A therapist shuts off one finger of an air-driven glove by a quarter turn of a plug, and this part houses that plug. Take the point where the plug's axis crosses the air line as datum. Behind it, an ABS manifold has a socket 4.04 mm wide and 2.4 mm deep, its face 9 mm away; in front, a 6 x 4 mm silicone tube pushes on. Before the manifold's face stands the wall of its cover, from 7.5 to 8.8 mm behind the datum, with a 6 mm opening for the pipe. The plug's stem is 5.2 mm thick, with a 6.8 mm journal from 6.1 mm up. Two opposite lugs on it, 30° wide and 9.6 mm across, have their undersides 5.6 mm up. A silicone liner, 7 mm across and 7 mm long, starts 4 mm down and must not turn; its lower end is slotted on both sides, 1.7 mm wide and 1.3 mm high. An 8.5 mm cap on the stem, 5.2 mm down, keeps the plug in. Valves stand 17 mm apart. Air is at -65 to 120 kPa; 80,000 bodies a year.

The body is a barrel with a pipe on each side, injection moulded in ABS so that it can be cemented to the manifold. The mould parts through the air line, with a pin in each port.

The barrel is 10 mm across round a 7 mm bore, a wall of 1.5 mm, and leaves 7 mm between neighbours. Its floor is 1 mm thick. The stem passes through it and is guided there, and the cap bears against it from below. Two keys on the floor, 1.6 mm wide and 1.2 mm high, stand in the liner's slots and stop it turning.

Two notches in the rim stop the handle. Each is 121° wide: 90° of travel, 30° of lug and 1° of play.

At the rear a 5.8 mm shoulder meets the manifold's face while a 4 mm spigot goes 2.2 mm into the socket, and both are cemented. In front is a barb with a 4.8 mm crest. The bore is 2.2 mm throughout. A rib runs down the barrel's back and ends 0.2 mm short of the cover.

CAD program (CadQuery, mm):

```python
"""Valve body. A stopcock's barrel; two notches in its rim stop the handle open and shut, and two keys on its floor hold the liner.
The origin is on the plug's axis, 5.5 above the air line; y points toward the tube."""

import math
import cadquery as cq

DRAFT = 0.6                     # of the small mouldings
TUBE_BORE = 4
BARB_D, BARB_SWELL, BARB_BORE, BARB_L = TUBE_BORE, 1.2, 2.2, 6  # for 6 x 4 tube
BOX_WALL = 1.3
PORT_Z = -5.5
PIPE_D = 5.8                    # where air passes the cover's wall
HEADER_FRONT = 2.4
VALVE_Y = 7.5
BARREL_D, BARREL_TOP, BARREL_BOTTOM = 10, 2, -10.5
BEAD_D, BEAD_TOP = 3.6, -0.5    # rib down a barrel's back
PLUG_D, BARREL_BORE, BARREL_FLOOR, PLUG_PLAY = 5.2, 7, 1, 0.3     # at the ports
KEY_W = 1.6
KEY_H = 1.2
LINER_Z = BARREL_BOTTOM + BARREL_FLOOR
STOP_ANGLE, STOP_PLAY, STOP_H, VALVE_TURN = 30, 1, 2, 90


def turned(points, angle=360):
    """A profile of (radius, z) points, revolved about z."""
    return cq.Workplane("XZ").polyline(points).close().revolve(angle, (0, 0), (0, 1))


def barb(length=BARB_L, d=TUBE_BORE):
    """A hose tail along z, for a tube of that bore."""
    return turned([(0, 0), (d / 2, 0), (d / 2, length - 3), (BARB_SWELL * d / 2, length - 3), (d / 2 - 0.1, length), (0, length)])


def sector(d, start, end, z0, z1):
    return turned([(0, z0), (d / 2, z0), (d / 2, z1), (0, z1)], end - start).rotate((0, 0, 0), (0, 0, 1), start)


def drum(d, narrowing, top):
    """d across at the ports, and narrower toward both ends."""
    r = d / 2
    return turned([(0, BARREL_BOTTOM), (r - narrowing, BARREL_BOTTOM), (r, PORT_Z), (r - narrowing, top), (0, top)])


def seat_cone(d, z0, z1):
    """d across at the ports, and widening upward by the draft."""
    r0, r1 = (d / 2 + (z - PORT_Z) * math.tan(math.radians(DRAFT)) for z in (z0, z1))
    return cq.Workplane(obj=cq.Solid.makeCone(r0, r1, z1 - z0, cq.Vector(0, 0, z0)))


tail, past = barb(BARB_L + 0.5), (STOP_ANGLE + STOP_PLAY) / 2
notches = [sector(BARREL_D + 1, lug - past, lug + VALVE_TURN + past, BARREL_TOP - STOP_H - 0.1, BARREL_TOP) for lug in (-90, 90)]
air_line = cq.Plane(origin=(0, 0, PORT_Z), xDir=(1, 0, 0), normal=(0, -1, 0))

body = (
    drum(BARREL_D, 0.13, BARREL_TOP)
    .union(drum(BEAD_D, 0.1, BEAD_TOP).translate((0, BEAD_D / 2 + 0.2 - VALVE_Y, 0)))
    # the shoulder and the spigot are both cemented to the manifold
    .union(cq.Workplane(air_line).circle(PIPE_D / 2).extrude(VALVE_Y + BOX_WALL + 0.2))
    .union(cq.Workplane(air_line).circle(BARB_D / 2).extrude(VALVE_Y + BOX_WALL + HEADER_FRONT))
    .union(tail.rotate((0, 0, 0), (1, 0, 0), -90).translate((0, BARREL_D / 2 - 0.5, PORT_Z)))
    .cut(cq.Workplane(air_line).circle(BARB_BORE / 2).extrude(15, both=True))
    .cut(seat_cone(BARREL_BORE, LINER_Z, BARREL_TOP))
)
for notch in notches:
    body = body.cut(notch)

keys = cq.Workplane("XY", origin=(0, 0, LINER_Z)).box(BARREL_BORE + 1, KEY_W, KEY_H, centered=(True, True, False))

result = body.union(keys).cut(seat_cone(PLUG_D + PLUG_PLAY, BARREL_BOTTOM, PORT_Z))
```
